Under a small quadcopter hangs a carrier for its hot video transmitter, which also serves as the landing gear; 10,000 are needed a year. Measured from the ground and the aircraft's centre, four metal pillars 3.2 mm across come down 28 mm out on the length and width axes and must stand on metal at 17.5 mm, where M2 screws reach down to 14 mm, and a propeller guard with 3.3 mm holes rests round them at 16.5 mm. The transmitter has a 20 or 25.5 mm M2 square turned 45 degrees to those axes, a case up to 32.5 x 30.5 mm and screw heads 1.3 mm high underneath; the propeller discs begin 21 mm from the centre on the diagonals, and a landing puts 50 N on one ground contact.

Polycarbonate takes landings without shattering, and a straight-pull mould can form the whole cage round four brass M2 inserts. The inserts stand 1 mm out of the ears, so the pillars meet metal and the guard is located. A waist in each insert fills with plastic and holds it both ways.

The floor is 1.2 mm thick and 1.8 mm up, which keeps the screw heads 0.5 mm off the ground. It has both hole squares, a window and slots for air, and its sides are hollowed toward the propellers. Rails 33 mm apart inside pass the case's sides, but plain posts wouldn't pass a square corner: at the full size it reaches 22.3 mm out on the axes, 0.7 mm into them. So each post has a pocket in its inner face, 1 mm deep and 3.4 mm wide at the mouth, which clears the corner by 0.2 mm. The pocket is open at the top and leans with the post, so the mould can draw it. Rests 1 mm high round the screw holes lift the case over the 0.8 mm fillets at the posts' roots, and let air under it.

Each post carries an ear 4 mm wide and 3 mm deep, flush with its boss. The 50 N acts 3.4 mm inboard of the boss: 50 x 3.4 / 6 = 28 MPa, about half the material's strength. A 2 mm fillet leads the ear into the post. The pocket leaves the post 7.4 mm2, with a section modulus of 1.8 mm3, and the 50 N acts 0.98 mm inboard of its middle: 50 / 7.4 + 50 x 0.98 / 1.8 = 34 MPa, a little over half the strength. The posts lean outward 1 degree for draft. Beside them, a floor as wide as the posts would reach up to 0.2 mm under the rails' ends in eight small corners, which neither half of the mould could reach. So outside the 4.4 mm wide heels, the floor stays at least 0.3 mm inside the rails' inner faces.

CAD program (CadQuery, mm):

```python
"""Cage."""

from math import cos, radians, sin, sqrt, tan
import cadquery as cq

JOIN_AT = 28                         # joining screws, on the x and y axes
STACK_SQUARE = 25.5                  # standard M2 square of flight controllers and video transmitters, turned 45 degrees
SMALL_SQUARE = 20                    # the smaller standard square of video transmitters
M2_CLEAR = 2.2
GUARD_Z = 16.5
QUARTERS = (0, 90, 180, 270)
DRAFT = 1                            # degrees
SLOPE = tan(radians(DRAFT))
EDGE_R, LEAD_IN = 0.4, 0.3
WALL = 1                             # the thinnest wall
FLOOR_Z = 1.8
FLOOR_T, FLOOR_WAIST = 1.2, 14.6
FLOOR_WINDOW, FLOOR_WINDOW_R = 8, 1.2
FLOOR_SLOTS = ((7.2, 11, 2.4), (11.4, 16, 2))    # distance from the centre, length, width
FLOOR_GAP = 0.3                                  # from the floor's edge to the rails' inner faces, seen from above, for the mould
REST_W, REST_H = 4, 1                            # the rests lift the case over the fillets at the posts' roots
POST_IN, POST_OUT, POST_W = 21.5, 23.8, 4.8      # the outer face is rounded
HEEL_FROM, HEEL_W, HEEL_R, ROOT_R = 20.4, 4.4, 0.9, 0.8   # the heels don't bulge beyond the posts
POCKET_W, POCKET_DEPTH = 3.4, 1                  # in the posts' inner faces, for square corners of the case
RAIL_IN, RAIL_T, RAIL_Z, RAIL_H = 16.5, 1.6, 7.5, 2
EAR_W, EAR_BOSS_D, EAR_BOSS_H = 4, 5.2, 3
EAR_T = EAR_BOSS_H
EAR_BLEND = 2                                    # the fillet between an ear and its post
INSERT_D, INSERT_L = 3.2, 4                      # standard M2 moulded-in insert; its knurl is left plain
INSERT_WAIST_D, INSERT_WAIST_L = 2.7, 0.8        # the plastic fills this groove, and holds it both ways
INSERT_Z = GUARD_Z - EAR_BOSS_H
CHAMFER = 0.15


def polar(radius, angle, about=(0, 0)):
    return about[0] + radius * cos(radians(angle)), about[1] + radius * sin(radians(angle))


def beside(along, across, angle):
    """A point beside the ray at this angle; across is anticlockwise."""
    return polar(across, angle + 90, polar(along, angle))


def turned(body, angle):
    """The body turned about the z axis."""
    return body.rotate((0, 0, 0), (0, 0, 1), angle)


def rounded(*corners):
    """A sketch through corners (x, y, radius)."""
    points = [c[:2] for c in corners]
    sketch = cq.Sketch().polygon(points + points[:1])
    for x, y, radius in corners:
        if radius:
            sketch = sketch.vertices(cq.selectors.NearestToPointSelector((x, y, 0))).fillet(radius).reset()
    return sketch


def post_section(z):
    """A corner post at height z. For draft it leans outward and is widest at the rails."""
    inner, outer = POST_IN + SLOPE * z, POST_OUT + SLOPE * z
    half = POST_W / 2 - SLOPE * abs(z - RAIL_Z)
    flank = (RAIL_IN + RAIL_T + SLOPE * (z - RAIL_Z + RAIL_H)) * sqrt(2)
    return (
        cq.Workplane("XY", origin=(0, 0, z))
        .moveTo(flank - half, half)
        .lineTo(inner, half)
        .lineTo(inner, -half)
        .lineTo(flank - half, -half)
        .threePointArc((outer, 0), (flank - half, half))
        .close()
        .val()
    )


def pocket_section(z):
    """A post's pocket at height z. Its sides lie along the case's, and it leans with the post for draft."""
    face, half = POST_IN + SLOPE * z, POCKET_W / 2
    back, front = face + POCKET_DEPTH, face - POCKET_DEPTH
    return (
        cq.Workplane("XY", origin=(0, 0, z))
        .polyline([(back, half - POCKET_DEPTH), (front, half + POCKET_DEPTH), (front, -half - POCKET_DEPTH), (back, POCKET_DEPTH - half)])
        .close()
        .val()
    )


def floor_plate():
    """A square on its corners, hollowed toward the four rotors."""
    half, tip = (HEEL_W - EDGE_R) / 2, POST_IN + WALL / 2   # the tips lie within the heels
    root = (RAIL_IN - FLOOR_GAP) * sqrt(2) - half           # no floor under the rails' ends
    outline = cq.Workplane("XY", origin=(0, 0, FLOOR_Z)).moveTo(*beside(root, -half, 0))
    for q in QUARTERS:
        outline = (
            outline.lineTo(*beside(tip, -half, q))
            .lineTo(*beside(tip, half, q))
            .lineTo(*beside(root, half, q))
            .threePointArc(polar(FLOOR_WAIST, q + 45), beside(root, -half, q + 90))
        )
    return outline.close().extrude(FLOOR_T)


def floor_opening(width, length, radius):
    """A cutter for a rounded opening in the floor."""
    return (
        cq.Workplane("XY", origin=(0, 0, FLOOR_Z))
        .box(width, length, FLOOR_T, centered=(True, True, False))
        .edges("|Z")
        .fillet(radius)
    )


def insert_body():
    """The outside of an insert: two knurled bands and a waist; z = 0 is its lower end."""
    groove = (
        cq.Workplane("XY", origin=(0, 0, (EAR_BOSS_H - INSERT_WAIST_L) / 2))
        .circle(INSERT_D)
        .circle(INSERT_WAIST_D / 2)
        .extrude(INSERT_WAIST_L)
    )
    return cq.Workplane("XY").circle(INSERT_D / 2).extrude(INSERT_L).faces(">Z").edges().chamfer(CHAMFER).cut(groove)


def cage_corner():
    """The post on +x, with its heel and its ear."""
    floor_top, ear_z = FLOOR_Z + FLOOR_T, GUARD_Z - EAR_T
    post = cq.Workplane(obj=cq.Solid.makeLoft([post_section(z) for z in (0, RAIL_Z, GUARD_Z)], True))
    post = post.faces("<Z").edges(">X").fillet(HEEL_R)
    # the heel's toe, and a fillet on the floor
    toe = (
        cq.Workplane("XZ", origin=(0, HEEL_W / 2, 0))
        .placeSketch(rounded(
            (HEEL_FROM, 0, HEEL_R), (POST_IN + WALL / 2, 0, 0), (POST_IN + WALL / 2, floor_top + ROOT_R, 0), (POST_IN + EDGE_R, floor_top + ROOT_R, 0),
            (POST_IN - EDGE_R / 2, floor_top, ROOT_R), (HEEL_FROM - LEAD_IN, floor_top, 0), (HEEL_FROM - LEAD_IN, FLOOR_Z, 0)))
        .extrude(HEEL_W)
    )
    # the ear, blended into the post
    ear = (
        cq.Workplane("XZ", origin=(0, EAR_W / 2, 0))
        .placeSketch(rounded(
            (POST_IN + WALL, GUARD_Z, 0), (JOIN_AT, GUARD_Z, 0), (JOIN_AT, ear_z, 0), (POST_OUT, ear_z, EAR_BLEND), (POST_IN + WALL, ear_z - 2 * EAR_T, 0)))
        .extrude(EAR_W)
    )
    # the pocket for the case's corner, open at the top
    pocket = cq.Workplane(obj=cq.Solid.makeLoft([pocket_section(z) for z in (floor_top + ROOT_R, GUARD_Z + WALL)], True))
    boss = cq.Workplane("XY", origin=(JOIN_AT, 0, INSERT_Z)).circle(EAR_BOSS_D / 2).extrude(EAR_BOSS_H)
    return post.union(toe).union(ear).cut(pocket).union(boss).cut(insert_body().translate((JOIN_AT, 0, INSERT_Z)))


cage = floor_plate().cut(turned(floor_opening(FLOOR_WINDOW, FLOOR_WINDOW, FLOOR_WINDOW_R), 45))
for distance, length, width in FLOOR_SLOTS:
    slot = floor_opening(width, length, width / 3).translate((distance, 0, 0))
    for q in QUARTERS:
        cage = cage.cut(turned(slot, q + 45))

# rests for the case, round the screw holes
rest = (
    cq.Workplane("XY", origin=((SMALL_SQUARE + STACK_SQUARE) / 2 / sqrt(2), 0, FLOOR_Z + FLOOR_T))
    .slot2D((STACK_SQUARE - SMALL_SQUARE) / sqrt(2) + REST_W, REST_W)
    .extrude(REST_H)
)
for q in QUARTERS:
    cage = cage.union(turned(rest, q))
screws = [polar(square / sqrt(2), q) for square in (SMALL_SQUARE, STACK_SQUARE) for q in QUARTERS]
cage = cage.cut(cq.Workplane("XY").pushPoints(screws).circle(M2_CLEAR / 2).extrude(GUARD_Z))

# rails from post to post
rail_in, rail_out = RAIL_IN * sqrt(2), (RAIL_IN + RAIL_T) * sqrt(2)
rail_end = (POST_W - EDGE_R / 2) / 2
rail = (
    cq.Workplane("XY", origin=(0, 0, RAIL_Z))
    .polyline([(rail_in - rail_end, rail_end), (rail_out - rail_end, rail_end), (rail_end, rail_out - rail_end), (rail_end, rail_in - rail_end)])
    .close()
    .extrude(RAIL_H / 2, taper=DRAFT)
)
rail = rail.union(rail.mirror("XY", (0, 0, RAIL_Z)))

corner = cage_corner()
for q in QUARTERS:
    cage = cage.union(turned(corner, q))
for q in QUARTERS:
    cage = cage.union(turned(rail, q))

result = cage
```
